- Joins the two long sills under a dump body where the hoist cylinders push.
- Datum: the truck's middle, at the underside of the cross member over the sills. The sills' inner faces are at ±510 mm, and the sills are 250 mm deep.
- Each cylinder pushes up to 1,580 kN on a pin 450 mm outside its sill's middle, 231 mm below the datum. Two brackets outside each sill pass this on, and one tie is wanted in line with each pair.
- The cross member is a hollow section 360 × 170 × 10 mm under a 19 mm floor; it shares the bending.
- Shock loads from rock; mud.
- 200 a year.

The cylinders push outside the sills and try to roll them. The moment is 1,580 kN × 0.45 m = 711 kN m, and it has to cross from one sill to the other.

Two plates of 38.1 mm S355, 1,020 mm long, fill the space between the sills. They are 231 mm deep, down to the line of the pins, and end 19 mm above the sills' underside.

Alone they would be too weak. Welded to the cross member they become the lower half of a beam with it and a 360 mm strip of floor. Its section modulus is about 2.8 million mm³, so the stress is about 250 MPa at full cylinder force, below the steel's yield of 345.

A plain rectangle is cut from plate with little waste.

CAD program (FreeCAD, mm):

```python
"""Hoist tie plate. z = 0 is the top of the floor, 189 mm above the brief's datum."""

import FreeCAD as App
import Part
from FreeCAD import Vector

T38 = 38.1
FLOOR_T = 19
BOLSTER = {"w": 360, "h": 170, "wall": 10}
SILL = {"w": 340, "h": 250, "wall": 16}
HOIST_AT = (-1300, -420)
BOLSTER_LOW = -FLOOR_T - BOLSTER["h"]
RAIL_Y = 680

# carries the brackets' moment from sill to sill
half = RAIL_Y - SILL["w"] / 2

result = Part.makeBox(T38, 2 * half, BOLSTER_LOW - HOIST_AT[1], Vector(-T38 / 2, -half, HOIST_AT[1]))
Part.show(result)
```
